A below-knee prosthesis passes 210 N m from a printed nylon socket into a metal anchor, and this part holds the socket down from inside the bowl while letting air be drawn out through it. Measured from the anchor's upper face on its centre line (x forward, y to the inner side), the socket's floor is 10.75 mm thick and the bowl's surface, a circle about 55 mm across centred at (-8.5, 9.5), lies at 18 mm; M5 × 16 screws come up at (±5.25, 16.5) and (-16.5, ±5.25) and reach 10.5 mm past the face. The anchor's front edge bears at x = 21.5, its 2 mm air duct is on the centre line inside a seal groove of 8.7 mm outside diameter, an 8 × 2 mm filter disc must be housed, sweat is present, and 1,000 are required a year.

Nylon creeps, so a screw tightened through it would lose its preload. This plate has posts 11 mm long that pass through the floor and stand on the anchor, metal to metal.

Tipping about the anchor's front edge pulls 210 N m / 38 mm = 5.5 kN on the rear post. Its two M5 screws give about 14 kN of preload at 6.5 N m. The two long posts are joined round the corner by a rib, and the post roots have R3. A round 10 mm post covers the duct's seal.

The disc is 50 mm across and 7 mm thick, and lies flush, centred under the bowl. An O-ring groove in its rim seals sideways, so the load takes no squeeze from the seal. The filter sits in an 8 mm recess on top.

It is 7075-T6, turned from bar; the posts are then milled from the parted side and tapped. Left bare, it would pit in sweat, and fatigue cracks start from pits, so it is last anodised 15 µm thick and sealed, with its threads plugged. The layer itself costs some fatigue strength, and a thick hard coat would cost more. The threads stay bare and to size, and thread locker on the screws keeps sweat out of them.

The model, in CadQuery:

```python
"""Anchor plate. z = 0 is the disc's underside, 11 mm above the anchor's upper face; x and y are measured from the anchor's centre line."""

import cadquery as cq

KEEP_D = 16
KEEP_PITCH = 1
ANCHOR_H = 11
POST_H = 11
POST_W = 10
POST_OFFSET = 16.5
POST_ROOT_R = 3
POST_SCREW_D = 5
POST_SCREW_L = 16
POST_SCREW_PITCH = 10.5
POST_SCREW_SEAT = 5.5
DISC_D, DISC_T, DISC_SHIFT, DISC_GROOVE_D, DISC_GROOVE_W = 50, 7, 9, 47.4, 2.6  # it lies behind the anchor's centre line and to its inner side, under the bowl
FILTER_D, FILTER_H, FILTER_BACK_D = 8, 2, 3.5
PITCH = {1.6: 0.35, 2: 0.4, 2.5: 0.45, 4: 0.7, 5: 0.8, 6: 1, 8: 1.25, 10: 1.5, KEEP_D: KEEP_PITCH}
POST_SCREWS = [
    (-POST_SCREW_PITCH / 2, POST_OFFSET),
    (POST_SCREW_PITCH / 2, POST_OFFSET),
    (-POST_OFFSET, -POST_SCREW_PITCH / 2),
    (-POST_OFFSET, POST_SCREW_PITCH / 2),
]  # on the inner side and behind
POST_THREAD_DEPTH = POST_SCREW_SEAT + POST_SCREW_L - ANCHOR_H + 1.5
DISC_CENTRE = (-DISC_SHIFT, DISC_SHIFT)


def post_outlines():
    """Two long posts for the screws, joined round the corner by a rib under the plate's widest overhang, and a round post for the duct."""
    end = POST_SCREW_PITCH / 2
    outer = POST_OFFSET + POST_W / 2
    inner = POST_OFFSET - POST_W / 2
    return (
        cq.Workplane("XY")
        .moveTo(end, outer)
        .lineTo(-end, outer)
        .tangentArcPoint((-outer, end), relative=False)
        .lineTo(-outer, -end)
        .threePointArc((-POST_OFFSET, -end - POST_W / 2), (-inner, -end))
        .lineTo(-inner, end)
        .tangentArcPoint((-end, inner), relative=False)
        .lineTo(end, inner)
        .threePointArc((end + POST_W / 2, POST_OFFSET), (end, outer))
        .close()
        .moveTo(0, 0)
        .circle(POST_W / 2)
    )


disc = (
    cq.Workplane("XY")
    .moveTo(*DISC_CENTRE)
    .circle(DISC_D / 2)
    .extrude(DISC_T)
    .edges(">Z")
    .chamfer(0.3)
)
groove = (
    cq.Workplane("XY", origin=(0, 0, DISC_T / 2))
    .pushPoints([DISC_CENTRE])
    .circle(DISC_D / 2)
    .circle(DISC_GROOVE_D / 2)
    .extrude(DISC_GROOVE_W / 2, both=True)
)
disc = disc.cut(groove).union(post_outlines().extrude(-POST_H))

# the posts' roots, without the disc's rim
roots = cq.selectors.BoxSelector(
    (-DISC_D / 2, -DISC_D / 2, -0.1), (DISC_D / 2, DISC_D / 2, 0.1), boundingbox=True
)
disc = disc.edges(roots).fillet(POST_ROOT_R)

disc = (
    disc.faces(">Z")
    .workplane(origin=(0, 0, DISC_T))
    .cboreHole(FILTER_BACK_D, FILTER_D, FILTER_H)
)

post_ends = cq.Workplane("XY", origin=(0, 0, -POST_H)).pushPoints(POST_SCREWS)
threads = post_ends.circle(POST_SCREW_D / 2).extrude(POST_THREAD_DEPTH)
tap_drills = (
    cq.Workplane("XY", origin=(0, 0, -POST_H))
    .pushPoints(POST_SCREWS)
    .circle((POST_SCREW_D - PITCH[POST_SCREW_D]) / 2)
    .extrude(POST_THREAD_DEPTH + 1.5)
)
disc = disc.cut(threads).cut(tap_drills)

result = disc  # anodised and sealed after tapping, with the threads plugged
```
